A robot's lower arm carries a 54 mm cable conduit in an open channel. This part keeps the conduit in there as the arm swings.
- Datum: the arm's lower joint axis; x forward, z up the arm.
- The channel has a flat rim about 13 mm wide, from z = 240 to 560. The conduit comes within 1 mm of the rim's plane.
- The arm's widest outline, in front: a hollow arc, radius 380 about (355, 420).
- The same behind: x = -135 at z = 250, -134 at 402, -132 at 444 and -119 at 556, nearly straight between.
- M5 threads, 11 deep, at (-125.5, 270), (-124.5, 410), (-112, 536), (-4, 270), (-34, 410) and (-16.5, 536).
- The rim's edges lie 2 mm inside that outline. Nothing may stand out past the outline.
- Indoors, wiped down daily; the arm is painted.
- 100 a year.

The conduit only rubs and leans on this cover, so a flat plate will do. It can't be dished inward, with 1 mm left over the conduit. I laser-cut it from 3.04 mm S235, which needs no tool at 100 a year and takes any outline, and powder coat it against the daily wiping.

The plate ends 1 mm inside the arm's widest outline and so 1 mm past the rim, which keeps the rim covered even if the casting is a little off. It runs from z = 250 to 556, just short of the flat's ends. At its waist it is about 105 mm wide.

Six 5.5 mm holes match the M5 threads. They lie about 8 mm from the plate's edge, in the middle of the rim, and no more than 145 mm apart along it, so the plate stays down between them.

CAD program (CadQuery, mm):

```python
"""Arm cover. Keeps the conduit in the lower arm's channel.

The plate is drawn with x forward, y up the arm from its lower joint axis (the brief's z) and z outward from the rim.
"""

import math
import cadquery as cq

LOWER_ARM = 760
CLEAR = {3: 3.4, 4: 4.5, 5: 5.5, 6: 6.6, 8: 9, 10: 11, 12: 13.5, 16: 18}
GA11 = 3.04

ARM_SIDE = [(0, 0, 136), (355, 420, -380), (0, LOWER_ARM, 96), (266, 400, 400)]
ARM_COVER_Z = (250, 556)
ARM_COVER_SCREWS = [(-125.5, 270), (-124.5, 410), (-112, 536), (-4, 270), (-34, 410), (-16.5, 536)]


def outline(circles, inset=0):
    """Straights and arcs round the circles, drawn in by inset."""
    rounds = [(complex(u, v), r - inset) for u, v, r in circles]
    normals = []
    for (a, ra), (b, rb) in zip(rounds, rounds[1:] + rounds[:1]):
        sine = (ra - rb) / abs(b - a)
        normals.append((b - a) / abs(b - a) * complex(sine, -math.sqrt(1 - sine * sine)))

    def at(p):
        return (p.real, p.imag)

    c, r = rounds[0]
    wire = cq.Workplane("XY").moveTo(*at(c + r * normals[-1]))
    for k, (c, r) in enumerate(rounds):
        before, after, (c2, r2) = normals[k - 1], normals[k], rounds[(k + 1) % len(rounds)]
        turn = math.atan2((after / before).imag, (after / before).real) % math.tau - (math.tau if r < 0 else 0)
        middle = before * complex(math.cos(turn / 2), math.sin(turn / 2))
        wire = wire.threePointArc(at(c + r * middle), at(c + r * after)).lineTo(*at(c2 + r2 * after))
    return wire.close()


low, high = ARM_COVER_Z
span = cq.Workplane("XY", origin=(0, low, -1)).box(400, high - low, 6, centered=(True, False, False))

cover = (
    outline(ARM_SIDE, inset=1)
    .extrude(GA11)
    .intersect(span)
    .copyWorkplane(cq.Workplane("XY", origin=(0, 0, GA11)))
    .pushPoints(ARM_COVER_SCREWS)
    .hole(CLEAR[5])
)

result = cover
```
